- Stops sixteen magnet bars and the top disc of their cage from rattling up and down, whatever their small differences in length.
- Datum: upper ends of the bars, z = 0, level with the disc's upper face.
- A lid comes down to z = 4 and stays there.
- The bars stand in a ring between radius 57 and 83. Each weighs 4.2 N.
- A tube, 108.8 mm across, passes through the middle.
- Sixteen posts stand outside the bars. Their inner sides are at radius 85.
- Dry and closed in for the product's life, 4 to 40 °C.
- 300 a year.

Sixteen ground bars and a stack of discs never end at quite the same height, so the gap needs something soft. I use EPDM sponge, 6 mm thick, which the lid squeezes to 4 mm. A third of squeeze keeps it pressing on a bar that is a little short.

One flat ring covers all the bars. It is 166 mm outside, which reaches their outermost edges and stays 2 mm clear of the posts. The 110 mm hole drops over the tube with 0.6 mm a side. A steel-rule die cuts it from sheet in one stroke, and that tool is cheap enough for 300 a year. It needs no glue, since tube and posts keep it in place.

CAD program (build123d, mm):

```python
"""Packer."""

from build123d import *

PACKER_D, PACKER_BORE, PACKER_H = 166, 110, 6  # sponge on bars and top disc, squeezed to 4 by the top plate
UP = (Align.CENTER, Align.CENTER, Align.MIN)

with BuildPart() as packer:
    Cylinder(PACKER_D / 2, PACKER_H, align=UP)
    Hole(PACKER_BORE / 2)

result = packer.part
```
